We need a boss that holds one end of a fixed 40 mm ground shaft in a welded frame. Each machine has two such shafts, so four bosses; that is 80 a year.

The boss goes into a 52 mm laser-cut hole in a 12 mm steel wall. Measure from the wall's inner face, which a moving part passes at 0.5 mm, so nothing may stand out on that side. On the outer side a 60 mm cap is drawn against the boss by a screw in the shaft's end.

The walls are only as true as a weldment, yet the shaft has to slide through both bosses by hand. We don't want to bore the frame afterwards. The worst radial load is 18 kN per boss.

Since the frame won't be bored, the boss has to find its own place. Its 50 mm spigot leaves 1 mm all round in the 52 mm hole. Both bosses of a shaft are slid onto a mandrel and welded in line.

The spigot is 11 mm long and ends 1 mm short of the wall's inner face. Plate of 12 mm may come 0.5 mm thin; a spigot of 12 mm would then stand out by 0.5 mm and touch the moving part, while this one still ends 0.5 mm inside. A flange of 64 mm, 8 mm thick, lies on the outer face. It still covers the hole when the boss sits fully to one side, it gives the weld its edge, and it is wide enough for the 60 mm cap.

The bore is 40.2 mm, loose enough to slide the shaft in by hand. Less its inner chamfer and the shaft's lead-in it bears on 16 mm: 18,000 / (40 × 16) = 28 MPa. That is low for S355, which also welds well to the wall.

It is turned from hollow bar, with bore and shoulder in one chucking so that they are square to each other.

The part in CadQuery (millimetres):

```python
"""Pivot boss."""

import cadquery as cq

WALL_T = 12  # thickness of the wall that takes the boss
PIVOT_BORE = 40.2
BOSS_HOLE, BOSS_L = 52, WALL_T + 8  # a shaft's two bosses float in their holes and are welded on one mandrel
SPIGOT_Z = 1  # z counts from the wall's inner face; the spigot ends short of it, as 12 mm plate may be 0.5 thin

inner, outer = cq.selectors.RadiusNthSelector(0), cq.selectors.RadiusNthSelector(-1)

boss = (
    cq.Workplane("XY", origin=(0, 0, SPIGOT_Z))
    .circle((BOSS_HOLE - 2) / 2)
    .extrude(WALL_T - SPIGOT_Z)
    .faces(">Z")
    .workplane()
    .circle(64 / 2)
    .extrude(BOSS_L - WALL_T)
    .faces(">Z")
    .workplane()
    .hole(PIVOT_BORE)
)
boss = boss.faces("<Z").edges(inner).chamfer(1)
boss = boss.faces("<Z").edges(outer).chamfer(0.5)
boss = boss.faces(">Z").edges(inner).chamfer(1.5)
boss = boss.faces(">Z").edges(outer).chamfer(0.5)

result = boss
```
